Carry a position magnet under a 20 mm air piston, and take the stop at the end of the closing stroke. Datum is the stop face, z up.

1. The stop is a flat cap that covers the whole bore. Air for the return stroke enters through the bore's wall, between z 0.75 and 2.25, and must get under the piston.
2. The magnet is a ring, 19 × 13 × 3 mm, bonded and brittle. It must not be clamped.
3. The upper half's joint face is at z 5.1. It has a centring recess 10 mm across with its floor at z 5.9.
4. An M4 × 10 cap screw, head 7 × 4 mm, comes up from below into the rod's end at z 7.8. It must never touch the cap.

Expect 7 bar, three strokes a second and hard stops. Quantity: 2,000 a year.

Four steps on one axis make this a turned part in 6061-T6. It is anodised so that the stop face stands up to the blows.

The stop is a boss 15 mm across and 0.7 mm high. It leaves a ring-shaped space under the 19.4 mm flange, where return air can act from the start.

The magnet sits on a 12.8 mm hub, between the flange at z 1.9 and the upper half at z 5.1. That is 3.2 mm for a 3 mm ring, so it is held captive with 0.2 mm of play and carries no screw load.

The load path runs through the 9.96 mm spigot instead, which bottoms in the recess at z 5.9. The counterbore is 7.5 mm wide and 4.3 mm deep. The screw head ends 0.3 mm inside the stop face, and 1.6 mm of metal is left under it for clamping.

CAD program (FreeCAD, mm):

```python
"""Lower piston half."""

import FreeCAD as App
import Part
from FreeCAD import Vector

LEAD_IN = 0.3
FIT_PLAY = 0.04  # in running and locating fits
BOSS_D = 15  # the stop, on the cap
BOSS_H = 0.7  # leaves room for the return air under the flange
LOWER_FLANGE_D = 19.4
LOWER_FLANGE_T = 1.2
MAGNET_ID = 13
MAGNET_T = 3
MAGNET_PLAY = 0.2
PILOT_D = 10
PILOT_L = 0.8
SCREW_HOLE_D = 4.5
HEAD_BORE_D = 7.5
HEAD_BORE_DEPTH = 4.3
MAGNET_Z = BOSS_H + LOWER_FLANGE_T
MAGNET_HUB_D = MAGNET_ID - MAGNET_PLAY
UPPER_Z = MAGNET_Z + MAGNET_T + MAGNET_PLAY
LOWER_H = UPPER_Z + PILOT_L


def rims(part, d, *heights):
    """The circular edges of diameter d about z at these heights."""
    return [e for e in part.Edges
            if isinstance(e.Curve, Part.Circle) and abs(e.Curve.Radius - d / 2) < 1e-4
            and any(abs(e.Curve.Center.z - z) < 1e-4 for z in heights)]


half = Part.makeCylinder(BOSS_D / 2, BOSS_H).multiFuse([
    Part.makeCylinder(LOWER_FLANGE_D / 2, LOWER_FLANGE_T, Vector(0, 0, BOSS_H)),
    Part.makeCylinder(MAGNET_HUB_D / 2, MAGNET_T, Vector(0, 0, MAGNET_Z)),
    Part.makeCylinder((PILOT_D - FIT_PLAY) / 2, LOWER_H),
]).removeSplitter()
half = half.cut(Part.makeCylinder(HEAD_BORE_D / 2, HEAD_BORE_DEPTH))
half = half.cut(Part.makeCylinder(SCREW_HOLE_D / 2, LOWER_H + 2, Vector(0, 0, -1)))
half = half.makeChamfer(LEAD_IN, rims(half, LOWER_FLANGE_D, BOSS_H) + rims(half, MAGNET_HUB_D, MAGNET_Z + MAGNET_T)
                        + rims(half, PILOT_D - FIT_PLAY, LOWER_H) + rims(half, HEAD_BORE_D, 0))

result = half
Part.show(result)
```
